Two hydraulic rams lift the moving mast of a pallet stacker, and this member joins their heads to the mast's rails. The rails' facing sides are 570 apart, with front flanges 15 thick; fixed structure lies 4 mm ahead of them. The carriage's upper rollers run behind the front flanges, right out to their edges, with at most 0.4 of play, and pass this member. From the rails' front as y = 0, the ram heads start at y = 15. They are 50 wide, centred 187 each side of the middle, and reach from z = 1205 to 1285 above the floor. Each ram pushes up with 11.6 kN at y = 60. Each head also carries a chain sheave that pulls down at y = 94, 230 from the middle, with 11.0 kN, or 15.3 kN on one side when the load is off centre. All joints are welded. We build 300 a year.

Most of each ram's force goes straight into its own sheave. What is left for the crosshead is the twist between them. About its mid-plane that is 15.3 kN x 86.5 - 11.6 kN x 52.5 = 0.71 kN m on the worse side.

A flat bar of S355, 15 thick and 120 high, fills the depth of the rails' flanges exactly. It stays out of the 4 mm gap in front and gives the heads a flat face to weld to. The twist causes up to 86 MPa of shear, and bending in the bar's own plane only about 19 MPa. The height leaves 30 under the heads and 10 above for weld. It needs no holes or bends, but sawing the bar to 570 is not enough: square ends, flush with flanges as thick as the bar, would leave no corner for a fillet along their height. So each end has a 45 degree bevel from the front, 13 deep, for a weld through the full 15. The 2 left square at its root are ground out and welded from behind, as the bar fits between the rails without a gap. That weld is then ground flush behind, where the carriage's rollers pass, and stands at most 2 proud in the gap in front.

The part in build123d (millimetres):

```python
"""Crosshead. Its underside is z = 0 here, and lies 1175 above the floor."""

from build123d import *

RAIL_WIDE = 38
RAIL_WALL = 15
INNER_X = 323
INNER_GAP = INNER_X - RAIL_WIDE
CROSSHEAD = (1175, 120)
END_BEVEL = 13  # at 45 degrees from the front, for the welds to the rails' flanges


def block(x, y, z, mode=Mode.ADD):
    """A box between two values on each axis."""
    with Locations((sum(x) / 2, sum(y) / 2, sum(z) / 2)):
        Box(abs(x[1] - x[0]), abs(y[1] - y[0]), abs(z[1] - z[0]), mode=mode)


high = CROSSHEAD[1]

with BuildPart() as tie:
    block((-INNER_GAP, INNER_GAP), (0, RAIL_WALL), (0, high))
    chamfer(tie.edges().filter_by(Axis.Z).group_by(Axis.Y)[0], END_BEVEL)

result = tie.part
```
